- Seals a removable hatch on the flat steel deck of a robot, over its electronics.
- Datum: centre of the hatch opening.
- Deck and hatch flange both have an opening of 190 × 178 mm with 8 mm corners.
- Rigid spacers hold the two 2 mm apart when the screws are tight. They are 10 mm square and stand round the screws at (±111, ±105).
- It must stay on the hatch when that is lifted off, and seal again after many openings.
- Dust and splashes, 0 to 40 °C.
- 100 a year.

The spacers set the gap, so the foam can't be crushed however hard the screws are driven. I choose closed-cell foam 3 mm thick; in the 2 mm gap it is squeezed by a third. Being closed-cell, it doesn't soak up water. An adhesive back holds it to the hatch.

The ring follows the edge of the opening and is 6 mm wide, which makes it 202 × 190 mm outside with 14 mm corners. The spacers begin 106 and 100 mm from the centre, so 5 mm stay free on each side. The screws lie outside the seal, so their holes in the hatch can't let water past it.

It is laser cut from sheet in one piece, without joints at the corners.

The part in OpenSCAD (millimetres):

```openscad
// Hatch gasket.

$fn = 96;

HATCH_W = 202;
HATCH_L = 190;
OPENING_W = HATCH_W - 12;
OPENING_L = HATCH_L - 12;
OPENING_R = 8;
GASKET_T = 3;
GASKET_W = 6;

module rounded_rectangle(w, l, r) {
    offset(r = r)
        square([w - 2 * r, l - 2 * r], center = true);
}

linear_extrude(height = GASKET_T)
    difference() {
        rounded_rectangle(OPENING_W + 2 * GASKET_W, OPENING_L + 2 * GASKET_W, OPENING_R + GASKET_W);
        rounded_rectangle(OPENING_W, OPENING_L, OPENING_R);
    }
```
